A robot's head nods on a small servo that lies across the top of the neck, with its output to one side. This part carries the head from that servo up to the shelf on which everything in the head is mounted.

Take the tilt axis at the servo's output face as the datum. The output is 28 mm across, hollow, and has four M3 threads on a 20 mm circle at 45 degrees. The shelf's underside lies 76 mm above the axis. Three M3 x 12 screws come down through the 6 mm shelf, 18 mm apart from front to back, in a line 3 mm outboard of the output face.

The head weighs about 1.5 kg, with its centre some 30 mm inboard, and nods 30 degrees either way. The servo peaks at 5 N m. It should be light, as it moves with the head. We need 20 a year.

All of its fixings lie close to one upright plane, so a flat plate will do, with nothing bent or welded. I mill it from 6061 plate, 6 mm thick.

The thickness comes from the top edge. The three M3 holes are tapped straight into it, and 6 mm leaves 1.5 mm of metal on each side of the thread. The screws reach 6 mm deep, two diameters.

The plate is 52 mm wide at the top, which holds the 36 mm spread of screws, and tapers to a 32 mm round end over the servo's output. A 10 mm hole lies over the servo's hollow middle.

An 18 x 36 mm slot takes weight out where little is needed. The head's offset bends the plate there by 1.5 × 9.81 × 0.03 = 0.44 N m, about 3 MPa over the remaining 23 mm of width.

The part in CadQuery (millimetres):

```python
"""Head bracket. Rises from the tilt servo to the head's shelf.

Drawn where it stands in the robot: the tilt axis meets the servo's output face at (27, 0, 1655), with x outboard, y to the back and z up.
"""

import math
import cadquery as cq

TILT_Z = 1655
M3_PITCH = 0.5
M3_HOLE = 3.4
SERVO_OUT_PCD = 20
TILT_FACE = 27
HEAD_SHELF = 1737
HEAD_PLATE = 6


def tangent(point, d, side):
    """Where a line from the point touches a circle; side 1 lies anticlockwise of the point."""
    u, v = point
    turn = math.atan2(v, u) + side * math.acos(d / 2 / math.hypot(u, v))
    return (d / 2 * math.cos(turn), d / 2 * math.sin(turn))


under = HEAD_SHELF - HEAD_PLATE
top = under - TILT_Z
a = tangent((-26, top), 32, 1)
b = tangent((26, top), 32, -1)

window = (
    cq.Workplane("XY")
    .box(HEAD_PLATE, 18, 36)
    .edges("|X")
    .fillet(18 / 2 - 0.1)
    .translate((TILT_FACE + HEAD_PLATE / 2, 0, under - 34))
)

bracket = (
    cq.Workplane("YZ", origin=(TILT_FACE, 0, TILT_Z))
    .moveTo(*b)
    .lineTo(26, top)
    .lineTo(-26, top)
    .lineTo(*a)
    .threePointArc((0, -32 / 2), b)
    .close()
    .extrude(HEAD_PLATE)
    .cut(window)
    .pushPoints([(0, 0)])
    .circle(10 / 2)
    .cutBlind(HEAD_PLATE)
    .polarArray(SERVO_OUT_PCD / 2, 45, 360, 4)
    .circle(M3_HOLE / 2)
    .cutBlind(HEAD_PLATE)
)

# A tapped hole; a blind one is drilled three pitches deeper.
shelf_bolts = [(0, y) for y in (-18, 0, 18)]
bracket = (
    bracket.faces(">Z")
    .workplane(origin=(TILT_FACE + HEAD_PLATE / 2, 0, under))
    .pushPoints(shelf_bolts)
    .hole(3, 7.5)
    .pushPoints(shelf_bolts)
    .hole(3 - M3_PITCH, 7.5 + 3 * M3_PITCH)
)

result = bracket
```
